The piston of a small pipette is a thin wire carried by a stouter rod; we need the rod. Heights in mm from its lower end.
- The wire is 0.9 diameter and 34.5 long. It must stand out 30.5 below the rod, in line with it, and survive being pulled back through a greased seal at every stroke.
- A plastic head, 11 tall, is moulded round the rod's upper end, with its underside at 67.8.
- The rod slides 21 through a guide bore of 2.2 and a tube of 2.4 bore.
- At the end of its travel its lower rim lands in a funnel 2.3 across and pushes with about 10 N. The guide bore is then about 66 above.
- Steam at 121 °C, no rust.
- 40,000 a year; no glue.

A straight pin with one hole needs no mould. Bright 316 stainless rod, 2 mm across, is sawn to 75.8 mm, drilled at one end and tumbled to take the burrs off.

The 2 mm diameter leaves 0.1 mm a side in the guide bore and still lands on the slope of the 2.3 mm funnel. It is stiff enough: over 66 mm, with pinned ends, it buckles at π² × 193,000 × 0.785 / 66² = 340 N, against 10 N.

The hole is 0.9 mm across and 4 mm deep, which leaves the wire standing out by the 30.5 mm asked for. Round it is 0.55 mm of steel that can be crimped on to the wire, so no glue is needed. At the top, 8 mm of plain rod goes into the head.

The part in CadQuery (millimetres):

```python
"""Piston rod."""

import cadquery as cq

WIRE_D = 0.9
ROD_D = 2
ROD_LENGTH = 75.8
WIRE_GRIP = 4

wire_hole = (
    cq.Workplane("XZ")
    .polyline([(0, 0), (WIRE_D / 2, 0), (WIRE_D / 2, WIRE_GRIP), (0, WIRE_GRIP + 0.25)])
    .close()
    .revolve(360, (0, 0, 0), (0, 1, 0))
)

rod = cq.Workplane("XY").circle(ROD_D / 2).extrude(ROD_LENGTH).cut(wire_hole)

result = rod
```
